When a quadcopter's skid catches on landing, 34 N m about the crosswise axis reaches the leg's root, and this part must pass it on as a push of 970 N fore or aft into a plate 35 mm higher. Measured from the centre of its lower seat, four M4 screws come down at 7 mm to each side and 19 mm fore and aft, on their way into the leg below; the upper plate offers a landing 14 mm wide and 24 mm long, with M4 screws from above at 5 mm fore and aft. At one of the two legs a 3 mm lead rises through a 13 mm grommet 2.2 mm outboard of the centre and must get out sideways; the yearly need is 800.

A hat section joins the two levels: 5 mm feet under the leg's screws, two 3.5 mm webs and a 6 mm top, tapped M4. The 17 mm arch between the webs clears the grommet by 2 mm fore and aft and lets the lead out. The part is 22 mm wide at the feet, and steps in to 14 mm above 21 mm to match the plate's landing.

It is milled from aluminium 6061-T6, its profile from one side; 800 a year would hardly repay a forging die.

The webs are the weak spot. If they carry the whole push alone, each takes 485 N over 17.6 mm of straight web: 485 × 8.8 = 4,270 N mm at its end, on 14 × 3.5² / 6 = 28.6 mm³, or 149 MPa. The push also acts 18 mm above the webs' middle, so it pulls one web and presses the other with 970 × 18 / 20.5 = 852 N, which adds 17 MPa. Webs of 2.5 mm would see 293 + 23 = 316 MPa by the same sums, 14% over the alloy's yield of 276 MPa, and a dragged landing would bend them. At 3.5 mm they see 149 + 17 = 166 MPa, 60% of the yield. This needs a load test before release.

CAD program (OpenSCAD, mm):

```openscad
// Leg brace.

$fn = 96;

eps = 0.01;

M4_CLEAR = 4.5;

// stands on a leg's four screws and reaches up to the frame plate
BRACE_W = 22;
BRACE_L = 49;
BRACE_FOOT = 5;
BRACE_ARCH = 17;
BRACE_WEB = 3.5;
BRACE_TOP = 6;
BRACE_R = 3.2;

BRACE_NECK = 14;
BRACE_STEP = 21;
BRACE_STEP_R = 2;
TIE_SCREW_Y = 5;
TIE_SCREW_D = 4;
FORK_H = 35;
LEG_SCREW_X = 7;
LEG_SCREW_Y = 19;

// A centred rectangle with round corners.
module pad(width, length, radius) {
    offset(r = radius)
        offset(delta = -radius)
            square([width, length], center = true);
}

// A hat section across the aircraft's length.
module brace_outline() {
    web = BRACE_ARCH / 2 + BRACE_WEB;

    difference() {
        offset(r = -BRACE_R)
            offset(delta = BRACE_R)
                union() {
                    translate([-BRACE_L / 2, 0])
                        square([BRACE_L, BRACE_FOOT]);
                    translate([-web, 0])
                        square([2 * web, FORK_H]);
                }
        pad(BRACE_ARCH, 2 * (FORK_H - BRACE_TOP), BRACE_R);
    }
}

// turns the leg's root moment into opposite pushes at its feet and on the upper plate
module leg_brace() {
    difference() {
        rotate([90, 0, 90])
            linear_extrude(BRACE_W, center = true)
                brace_outline();

        // steps in to the neck on both sides
        for (side = [1, -1])
            translate([side * (BRACE_NECK + BRACE_W) / 2, 0, BRACE_STEP + FORK_H / 2])
                rotate([90, 0, 0])
                    linear_extrude(2 * BRACE_L, center = true)
                        pad(BRACE_W, FORK_H, BRACE_STEP_R);

        // leg screws
        for (i = [-1, 1], j = [-1, 1])
            translate([i * LEG_SCREW_X, j * LEG_SCREW_Y, -eps])
                cylinder(d = M4_CLEAR, h = BRACE_FOOT + 2 * eps);

        // tie screws
        for (j = [-1, 1])
            translate([0, j * TIE_SCREW_Y, FORK_H - BRACE_TOP - 1])
                cylinder(d = TIE_SCREW_D, h = BRACE_TOP + 1 + eps);
    }
}

leg_brace();
```
